When a delivery robot backs onto its wall dock, two contacts on its tail meet the dock's bars. Both contacts are this part.

- Each dock bar is 30 mm wide and 10 mm high, sprung, and slides a little as it lands.
- The robot may arrive 20 mm off sideways and 5 mm off in height.
- The two contacts' centres are 36 mm apart in height; keep at least 10 mm of air between them.
- Each carries 15 A at 24 V for up to three hours.
- It is held by two M4 screws, 40 mm apart on its long centreline, in an insulating block 130 x 72 mm. The block's recess will follow the contact's outline.
- No screw head may stand above the face.
- Indoors, damp from floor cleaning, several dockings a day.
- 600 a year.

The docking error sets the face. A 30 mm bar that lands 20 mm to either side needs 70 mm, so the pad is 80 mm long. In height, 10 mm plus 5 mm each way needs 20 mm, so it is 24 mm high. At 36 mm centres that leaves 12 mm of air between the pads.

Copper keeps the contact cool: 15 A through 24 x 4 mm is only 0.16 A/mm². Bare copper would tarnish in damp air, so it gets 10 µm of nickel.

The thickness of 4 mm takes countersunk M4 heads flush and still leaves 1.8 mm of metal under the cone. A bar that lands in the middle clears both heads; one that lands off-centre slides across them without catching.

The outline is laser-cut with 6 mm corners, and tumbling takes off the edges that would scrape the bars.

The model, in build123d:

```python
"""Charging pad."""

from build123d import *

PAD = (80, 24, 4)
CLEARANCE = {3: 3.4, 4: 4.5, 5: 5.5, 6: 6.6, 8: 9, 10: 11}


def grid(dx, dy, z=0):
    """The corners of a rectangle, or the ends of a line if one size is 0."""
    return [Pos(x, y, z) for x in sorted({-dx / 2, dx / 2}) for y in sorted({-dy / 2, dy / 2})]


def each(frames, places):
    return [frame * place for frame in frames for place in places]


def lifted(places, z):
    return each(places, [Pos(0, 0, z)])


def countersinks(places, d, depth):
    """Seats of ISO 10642 screws."""
    with Locations(*places):
        CounterSinkHole(CLEARANCE[d] / 2, 1.12 * d, depth, 90)


PAD_HOLES = grid(PAD[0] / 2, 0)

with BuildPart() as p:
    with BuildSketch():
        RectangleRounded(*PAD[:2], 6)
    extrude(amount=PAD[2])
    countersinks(lifted(PAD_HOLES, PAD[2]), 4, PAD[2])

result = p.part
```
